Fifty glass slides stand on their long edges across a moulded tray, and something soft has to lie under them. Design that pad.
- Floor, measured from its centre: end walls at ±101.1 mm, with an R1 corner along the floor. Rows of ribs at ±32.75 mm, with R0.5 at their roots.
- The pad must lie flat and stay put when the box is turned over.
- Slides are 75 to 76.2 mm long, weigh up to 6 g each and are lowered by hand. Their ends reach past the ribs, to side walls at ±38.6 mm that also have an R1 floor corner. The glass must not rest on that corner.
- Every millimetre of thickness adds to the box's height.
- Dry, 5 to 40 °C. 60,000 pads a year.

Cork gives under a glass edge and is cheap as sheet. Bought with adhesive on its back, it needs no separate glue step and stays down when the box is inverted.

The outline is a plain rectangle for a steel-rule die. To lie flat it must stop short of the moulded corners: 64.5 mm wide, just reaching the radii at the rib roots, and 200.2 mm long, just short of the end radii. Its own corners are rounded to 0.5 mm.

Thickness is the one real choice. The slide's ends overhang the pad and must clear a corner that rises 1 mm up the side wall. So 1 mm is the least that works for a slide pushed against that wall, and anything more only makes the box taller.

The model, in build123d:

```python
"""Cork liner."""

from build123d import *

LENGTH = 208
ROOT_R = 0.5
WALL = 2.7
FLOOR = 2
FLOOR_R = FLOOR / 2
PLAY = 0.2
AISLE = 65.5  # between the two rows of ribs, at the floor
CORK_T = 1
SHEET_R = 0.5
CORK_L, CORK_W = LENGTH - 2 * (WALL + FLOOR_R + PLAY), AISLE - 2 * ROOT_R
length = CORK_L
width = CORK_W
thickness = CORK_T

with BuildPart() as sheet:
    with BuildSketch():
        RectangleRounded(length, width, SHEET_R)
    extrude(amount=thickness)

result = sheet.part
```
